- Closes one open side of a vacuum pump's central housing, so that the fan's air is led forward along the oil box's fins. One on the left, one on the right: 6,000 a year.
- Datum: shaft axis for height, the housing's front face for length.
- Housing: side faces 82.5 mm from the shaft's middle plane; M5 threads at heights 100.5 and −79 mm, both 55.5 mm behind the front face.
- Neighbours at the ends: oil box flange with its gasket, and motor adaptor, with 111 mm between them. Their sides stand 84 mm from the middle plane, from height −95 to 119 mm, with corners of 9 mm radius. The cover should continue their outline. Only between heights −68 and 89 mm do flange and gasket step in, to 78 mm; the cover runs straight there, and the air leaves forward through the 4.5 mm slit between them and its inner face.
- Load: fan air and handling only.
- It is removed to reach a filter. Surfaces may reach 75 °C.

A light closing panel between two castings needs only sheet: aluminium 5052-H32, laser cut, bent and powder coated.

The thickness follows from the neighbours. Housing faces at 82.5 mm and flange sides at 84 mm leave a step of 1.5 mm, so 1.5 mm sheet lies flush. The cover is 110 mm long in a gap of 111 mm, which leaves 0.5 mm at each end for coating and tolerance.

The middle is flat for 196 mm. Top and bottom edges are curled through 75° at 9 mm outside radius, so they carry on the rounded corners of flange and adaptor.

Two 5.5 mm holes take the M5 screws. They lie at half the cover's length, so the same piece fits left and right, turned end for end. The lower hole's edge is about 4 mm from the start of the curl, so bending does not pull it oval.

The model, in CadQuery:

```python
"""Side cover. Lies on its outer face, X along the pump from the screws, Y upward from its middle; it fits either side turned end for end."""

import math

import cadquery as cq

CLEAR_M5 = 5.5
TOP = 119
BOTTOM = -95
CORNER = 9
MIDDLE = (TOP + BOTTOM) / 2
HOUSING_L = 111
COVER_L = HOUSING_L - 1
COVER_T = 1.5
COVER_CURL = 75
COVER_SCREW_Y = (100.5, -79)

flat = (TOP - BOTTOM) / 2 - CORNER
inner = CORNER - COVER_T


def curl(radius, angle):
    a = math.radians(angle)
    return (flat + radius * math.sin(a), CORNER - radius * math.cos(a))


cover = (
    cq.Workplane("YZ")
    .moveTo(0, 0)
    .lineTo(flat, 0)
    .threePointArc(curl(CORNER, COVER_CURL / 2), curl(CORNER, COVER_CURL))
    .lineTo(*curl(inner, COVER_CURL))
    .threePointArc(curl(inner, COVER_CURL / 2), (flat, COVER_T))
    .lineTo(0, COVER_T)
    .close()
    .extrude(COVER_L / 2, both=True)
    .mirror("XZ", union=True)
)
screws = (
    cq.Workplane("XY")
    .pushPoints([(0, y - MIDDLE) for y in COVER_SCREW_Y])
    .circle(CLEAR_M5 / 2)
    .extrude(COVER_T)
)

result = cover.cut(screws)
```
